We need the right-hand upper side member of a welded steel robot frame. Measure y forward from its middle; its centre line lies 250 mm right of the robot's.

- Cross members meet its inner face at both ends, and uprights stand under the ends. The frame is 964 mm long at this level.
- Axle plates, 140 mm wide at the top, are welded to its outer face with their middles at y = 258 and -342.
- Three deck bearers lie on top, each held by an M6 screw at y = -392, 0 and 392.
- Side covers take M6 screws in the outer face at y = -464 and 380, at mid-height.
- The mast's foot is bolted down with M8 at y = -167 and -57, through welded-in sleeves 14 mm outside.

Mast and head weigh 60 kg, centred 0.5 m up, and the robot brakes at 0.7 g. It works outdoors in chemical plants. We build 60 a year.

Braking puts 60 x 9.81 x 0.7 x 0.5 m = 206 N m into two rails, so 103 N m into this one. The weight adds about 34 N m over the 460 mm between the axle plates. A 40 x 40 x 2.5 tube in S235 keeps some 2.9 cm³ of section modulus even with both 14 mm holes taken out, which gives 47 MPa. It welds readily to the rest of the frame.

The tube is sawn to 964 mm and drilled in a jig. A 2.5 mm wall holds only two and a half turns of M6, so the five screw points are 9 mm holes for rivet nuts, countersunk to 10 so that the nuts sit flush under bearers and covers.

The two mast holes go through both walls. With the sleeves in them, the M8 bolts clamp solid steel and cannot crush the tube. Coating follows once the frame is welded.

CAD program (CadQuery, mm):

```python
"""Right upper rail."""

import cadquery as cq

RIVET_HOLE = 9
RIVET_SINK = 10
DECK_REAR = -512
DECK_FRONT = 596
MID_Y = (DECK_REAR + DECK_FRONT) / 2
BEARER_Y = 392
TUBE, TUBE_WALL, TUBE_R = 40, 2.5, 5
TOP_HALF = 482
CRUSH_D = 14
SHIELD_BOLT_Y = 422
FOOT_Y = -70
FOOT_BOLTS = 110
SIDES = (-1, 1)

BEARER_YS = [MID_Y + k * BEARER_Y for k in (-1, 0, 1)]
FOOT_BOLT_YS = [FOOT_Y + s * FOOT_BOLTS / 2 for s in SIDES]


def box_section(length, size=TUBE, wall=TUBE_WALL):
    outer = cq.Workplane("XY").box(size, length, size).edges("|Y").fillet(wall + TUBE_R - TUBE_WALL)
    bore = (
        cq.Workplane("XY")
        .box(size - 2 * wall, length, size - 2 * wall)
        .edges("|Y")
        .fillet(TUBE_R - TUBE_WALL)
    )
    return outer.cut(bore)


tube = box_section(2 * TOP_HALF)

# Rivet nuts for the side covers, in the outer wall.
tube = (
    tube.faces(">X")
    .workplane(origin=(0, 0, 0))
    .pushPoints([(e * SHIELD_BOLT_Y - MID_Y, 0) for e in SIDES])
    .cskHole(RIVET_HOLE, RIVET_SINK, 90, depth=TUBE_WALL)
)

# Rivet nuts for the bearers, in the top wall.
tube = (
    tube.faces(">Z")
    .workplane(origin=(0, 0, 0))
    .pushPoints([(0, y - MID_Y) for y in BEARER_YS])
    .cskHole(RIVET_HOLE, RIVET_SINK, 90, depth=TUBE_WALL)
)

# Holes for the crush sleeves, through both walls.
tube = (
    tube.faces(">Z")
    .workplane(origin=(0, 0, 0))
    .pushPoints([(0, y - MID_Y) for y in FOOT_BOLT_YS])
    .hole(CRUSH_D)
)

result = tube
```
